In a compensator that keeps a vehicle's drive oil 21 to 34 kPa above the sea, this piston rests on a rolling diaphragm (cylinder 100 mm, piston 90 mm, 1 mm thick) and is pressed down by a steel spring. The spring is 64 mm across, up to 66.3 mm when pressed, 200 mm long when free, with a rate of 1.6 N/mm. Above the body's floor, the spring's upper seat is at 115 mm, and a cone in the bonnet narrows to 90 mm across at 104.7 mm, where the piston must stop before its position sensor's 60 mm stroke ends. Sea water fills the spring's side, and 12 are needed a year.

The piston is a plain cup, turned from acetal in two set-ups: acetal doesn't rust in the sea and is smooth against the diaphragm.

Outside it is 90 mm, as the diaphragm asks, with a 2 mm chamfer where the rubber turns under the edge. It is 46 mm tall. Resting on the diaphragm at the bottom, its rim is 47 mm above the floor, so it rises about 58 mm before it meets the cone, inside the sensor's 60.

The cup's floor is 6 mm thick, which makes the spring 108 mm long at the bottom and 50 mm at the top. On the 95 mm mean diameter (7,090 mm²), 92 × 1.6 = 147 N gives 21 kPa, and 150 × 1.6 = 240 N gives 34.

The pocket is 68 mm wide, so even the fattest spring keeps 1.7 mm of play. If it rubbed, friction would eat into the oil's small overpressure. The skirt left round it is 11 mm thick.

The model, in FreeCAD:

```python
"""Compensator piston, drawn at mid-stroke. x points up from the underside of the compensator's body, 10 mm below the body's floor."""

import FreeCAD as App
import Part
from FreeCAD import Vector

SPRING_D = 64
SPRING_POCKET_R = SPRING_D / 2 + 2  # in the piston; the coil grows as it is pressed, and must run free
PISTON_TOP = 86  # when full, its skirt stops on the bonnet's cone, within the strokes of sensor and diaphragm
COMPENSATOR_PISTON = [(40, 0), (40, 45, 2), (PISTON_TOP, 45, 0.5), (PISTON_TOP, SPRING_POCKET_R, 1), (46, SPRING_POCKET_R), (46, 0)]


def chamfered(points):
    """The list of points with each chamfered corner replaced by its two ends."""
    flat = [Vector(p[0], p[1], 0) for p in points]
    out = []
    for k, p in enumerate(points):
        if len(p) == 2:
            out.append(flat[k])
        else:
            out += [flat[k] + (flat[n % len(flat)] - flat[k]).normalize() * p[2] for n in (k - 1, k + 1)]
    return out


def profile(points):
    """A closed face of lines."""
    points = chamfered(points)
    return Part.Face(Part.makePolygon(points + points[:1]))


piston = profile(COMPENSATOR_PISTON).revolve(Vector(0, 0, 0), Vector(1, 0, 0), 360)

result = piston
Part.show(result)
```
